This frame stands across a drone's fuselage just ahead of the wing's main spar and passes the wing's lift into the body. We need 150 a year.

Measure x from the centreline and z from the ground.
- The shell's inside here is a rounded rectangle 200 mm wide, from z 146 to 321. A seam strip, 20 × 0.4 mm, runs along each wall at z 213.
- Two upright ribs, 3 mm thick, meet the frame from behind at x ±76 to ±79. Each has a tab 20 mm high, centred at z 260, and pushes up with as much as 95 N.
- A battery tray in front and an equipment tray behind, both 3 mm thick with undersides at z 189, have 20 mm tabs at x ±45 and ±18 respectively. The battery tray loads each of its tabs with 40 N.
- Bundles of leads pass at x ±63, between z 222 and 248. Two battery leads, 6 mm thick, cross at about x 5 and x 47, near z 262.
- It has to be light, and the fitters must be able to assemble it without measuring.

The frame is a flat plate with slots, so I laser-cut it from 3 mm aircraft plywood. That is light, bonds well and needs no tool. The outline follows the shell's inside, with notches for the seam strips.

Tabs and slots locate the trays and ribs, with 0.3 mm of play for the laser and the glue. A rib's tab bears on 3 × 3 mm of edge, so 95 N gives 11 MPa before the glue helps.

The upper window, 134 mm wide and from z 201 to 302, passes the leads. A lower one, 120 × 23 mm, saves weight. Both stop 8.85 mm from the tray slots, and the upper one also stops 8.85 mm from the rib slots, so every slot keeps a band of wood beside it. The windows' corners are rounded, at 22 and 10 mm, so that cracks don't start there.

CAD program (FreeCAD, mm):

```python
"""Front frame, lying flat: the sketch's y is the height above the ground, and the plate's back face is at z = 0."""

import math
import FreeCAD as App
import Part
from FreeCAD import Vector

SIDES = (1, -1)  # left, right
BOND = 0.12  # glue line
ROUGH_FIT = 0.3
PLY = 3
TAB, TAB_PLAY = 20, ROUGH_FIT
POD = App.Placement(Vector(0, 0, 216), App.Rotation(Vector(1, 0, 0), 2.3))
POD_ROWS = [  # station, half width, depth below the axis, height above it, fullness
    (-550, 3.5, 3.5, 3.5, 2.0),
    (-510, 27, 19, 24, 2.2),
    (-460, 52, 35, 50, 2.6),
    (-400, 75, 49, 75, 3.1),
    (-330, 92, 58, 95, 3.6),
    (-250, 100, 62, 107, 3.9),
    (-140, 101, 66, 111, 4.0),
    (0, 101, 70, 106, 4.0),
    (130, 98, 70, 98, 3.9),
    (260, 87, 60, 86, 3.5),
    (420, 67, 43, 70, 3.0),
    (600, 52, 34, 56, 2.6),
    (800, 44, 33, 45, 2.4),
    (900, 39, 34, 39, 2.2),
    (975, 35, 35, 35, 2.0),
]
NOSE_SEAM = POD_ROWS[1][0]
TAIL_END = POD_ROWS[-1][0]
POD_WALL = 1.0
POD_DRAFT = math.tan(math.radians(1.5))
SEAM_STRIP = (20, 0.4)
FRONT_FRAME = -77
DECK_Z = 189
BATTERY_TABS = (-45, 45)
CENTRE_TABS = (-18, 18)
SIDE_RIB_X = 76
SIDE_RIB_TAB_Z = 260


def faired(rows, at):
    """The row at a station, on smooth curves that never overshoot the rows."""
    rates = [[(q - p) / (b[0] - a[0]) for p, q in zip(a[1:], b[1:])] for a, b in zip(rows, rows[1:])]
    slopes = [rates[0], *([2 * p * q / (p + q) if p * q > 0 else 0 for p, q in zip(a, b)] for a, b in zip(rates, rates[1:])), rates[-1]]
    k = sum(row[0] <= at for row in rows[1:-1])
    step = rows[k + 1][0] - rows[k][0]
    t = (at - rows[k][0]) / step
    return [(1 + 2 * t) * (1 - t) ** 2 * a + t * (1 - t) ** 2 * step * p + t * t * (3 - 2 * t) * b + t * t * (t - 1) * step * q
            for a, b, p, q in zip(rows[k][1:], rows[k + 1][1:], slopes[k], slopes[k + 1])]


def pod_point(y, turn):
    half, below, above, full = faired(POD_ROWS, y)
    c, s = math.cos(math.radians(turn)), math.sin(math.radians(turn))
    reach = (abs(c) ** full + abs(s) ** full) ** (-1 / full)
    z = (above if s > 0 else below) * reach * s
    return Vector((half - POD_DRAFT * abs(z)) * reach * c, y, z)


def pod_normal(y, turn):
    along = pod_point(y + 0.1, turn) - pod_point(y - 0.1, turn)
    normal = along.cross(pod_point(y, turn + 0.01) - pod_point(y, turn - 0.01))
    normal.normalize()
    return normal


def spline(points, start, end):
    """A cubic spline through the points, one unit of parameter apart, with the given end derivatives."""
    last = len(points) - 1
    poles = [points[0], points[0] + start * (1 / 3), *points[1:-1], points[-1] - end * (1 / 3), points[-1]]
    for _ in range(40):  # each sweep brings the curve closer to the points
        for k in range(1, last):
            a = 1 / 4 if k == 1 else 1 / 6
            b = 1 / 4 if k == last - 1 else 1 / 6
            poles[k + 1] = (points[k] - poles[k] * a - poles[k + 2] * b) * (1 / (1 - a - b))
    curve = Part.BSplineCurve()
    curve.buildFromPolesMultsKnots(poles, [4] + [1] * (last - 1) + [4], [float(k) for k in range(last + 1)], False, 3)
    return curve.toShape()


def pod_edge(y, inset, side):
    """The upper or lower half of a section, inset square to the skin."""
    points = []
    for k in range(15):
        turn = side * 180 * k / 14
        normal = pod_normal(y, turn)
        across = Vector(normal.x, 0, normal.z if 0 < k < 14 else 0)
        points.append(pod_point(y, turn) - across * (inset / across.dot(across)))
    rise, lean = Vector(0, 0, points[1].z), Vector(-POD_DRAFT * abs(points[1].z), 0, 0)
    return spline(points, lean + rise, lean - rise)


def pod_loft(stations, inset):
    wires = [Part.Wire([pod_edge(y, inset, 1), pod_edge(y, inset, -1)]) for y in stations]
    return Part.makeLoft(wires, True, False, False, 8)


POD_STATIONS = [NOSE_SEAM - 5 + (TAIL_END - NOSE_SEAM + 10) * k / 30 for k in range(31)]
POD_ROOM = POD_WALL + BOND


def rectangle(x, z, width, height):
    """A flat face centred on x, z."""
    left, right, bottom, top = x - width / 2, x + width / 2, z - height / 2, z + height / 2
    corners = [Vector(left, bottom, 0), Vector(right, bottom, 0), Vector(right, top, 0), Vector(left, top, 0)]
    return Part.Face(Part.makePolygon(corners + corners[:1]))


def frame_outline(y):
    """The room inside the shells at the smaller face of a frame."""
    flat = App.Placement(Vector(0, 0, y if y < 0 else y + PLY), App.Rotation(Vector(1, 0, 0), -90))
    body = pod_loft(POD_STATIONS, POD_ROOM)
    body.Placement = flat * POD
    return body.common(rectangle(0, 230, 400, 400)).Faces[0]


def strip_notches(outline, y):
    """Room for the seam strips in a frame's outline."""
    z, half = POD.multVec(Vector(0, y, 0)).z, SEAM_STRIP[0] / 2 + 0.6
    reach = min(outline.common(Part.makeLine(Vector(0, z + up, 0), Vector(150, z + up, 0))).Edges[0].Length for up in (-half, half)) - SEAM_STRIP[1] - 0.4
    return [rectangle(s * (reach + 5), z, 10, 2 * half) for s in SIDES]


y = FRONT_FRAME
windows = [(0, 201, 302, 134, 22), (0, 157, 180, 120, 10)]
tabs = [(BATTERY_TABS + CENTRE_TABS, DECK_Z)]
uprights = [SIDE_RIB_TAB_Z]

outline = frame_outline(y)
cuts = strip_notches(outline, y)
for x, bottom, top, width, radius in windows:
    core = rectangle(x, (bottom + top) / 2, width - 2 * radius, top - bottom - 2 * radius)
    cuts.append(core.makeOffset2D(radius))
for places, z in tabs:
    cuts += [rectangle(x, z + PLY / 2, TAB + TAB_PLAY, PLY + TAB_PLAY) for x in places]
for z in uprights:
    cuts += [rectangle(s * (SIDE_RIB_X + PLY / 2), z, PLY + TAB_PLAY, TAB + TAB_PLAY) for s in SIDES]

plate = outline.cut(cuts).Faces[0].extrude(Vector(0, 0, PLY))

result = plate
Part.show(result)
```
